Inside the base of a human-shaped serving robot, a level deck carries the body's column; 200 are built a year. All places are from the column's axis, x sideways and y to the rear. Four posts below it stand at (±100, -122) and (±125, 85), and four above at (±85, -85) and (±85, 40), all for M6. The column's foot is 100 mm square, with M8 bolts on an 80 mm square. Two suspension springs push up at (±171, 55) with up to 65 N each, round guide rods with M6 threads. Cables rise through 25 mm snap bushings, made for 3 mm sheet, at (±85, -45). More leads rise from 175 mm behind the axis, and the body's skin leaves a radius of 225 mm. A push at the shoulders brings up to 60 N m to the column's foot.

Everything here meets the deck through holes, so it stays a flat laser-cut plate. I choose 3 mm 5052 aluminium: it suits the bushings, needs no paint indoors and weighs a third of steel.

The outline is a circle of 205 mm radius, which reaches 25 mm past the spring rods' centres. The back is cut straight at 168 mm to let the leads rise, and its corners are rounded to 20 mm.

If the foot alone took the 60 N m, front and rear lower posts, 207 mm apart, would react with 290 N. At the foot's front bolts, 82 mm from the front posts, that makes 23.8 N m. Bolt and cable holes leave about 338 mm of width there, and 338 × 3² / 6 = 507 mm³, so the stress is about 47 MPa, far below yield. Screw holes are 6.6 mm for M6 and 9 mm for M8.

The model, in build123d:

```python
"""Middle deck."""

from build123d import *

DECK_T = 3
CLEAR = {3: 3.4, 4: 4.5, 5: 5.5, 6: 6.6, 8: 9}  # clearance holes
TRACK = 420
MIDDLE_R = 205
MIDDLE_BACK = 168
LOWER_PILLARS = [(s * x, y) for s in (1, -1) for x, y in ((100, -122), (125, 85))]
UPPER_PILLARS = [(x, y) for x in (85, -85) for y in (-85, 40)]
GROMMET_HOLE = 25
RISER_X, RISER_Y = 85, -45
GROMMETS = [(RISER_X, RISER_Y), (-RISER_X, RISER_Y)]
SWING_X = TRACK / 2 - 39
SPRING_Y = 55
FOOT_HOLES = 80
SPRINGS = [(SWING_X, SPRING_Y), (-SWING_X, SPRING_Y)]


def bore(places, diameter, depth=None):
    """Holes along z of each place: right through, or that deep to both sides of it."""
    with Locations(*places):
        Hole(diameter / 2, depth)


with BuildPart() as deck:
    with BuildSketch() as outline:
        Circle(MIDDLE_R)
        with Locations((0, MIDDLE_BACK)):
            Rectangle(2 * MIDDLE_R, MIDDLE_R, align=(Align.CENTER, Align.MIN), mode=Mode.SUBTRACT)  # the battery lead rises here
        fillet(outline.vertices().group_by(Axis.Y)[-1], 20)
    extrude(amount=DECK_T)
    bore(GROMMETS, GROMMET_HOLE)
    bore(GridLocations(FOOT_HOLES, FOOT_HOLES, 2, 2).local_locations, CLEAR[8])
    bore(LOWER_PILLARS + UPPER_PILLARS + SPRINGS, CLEAR[6])

result = deck.part
```
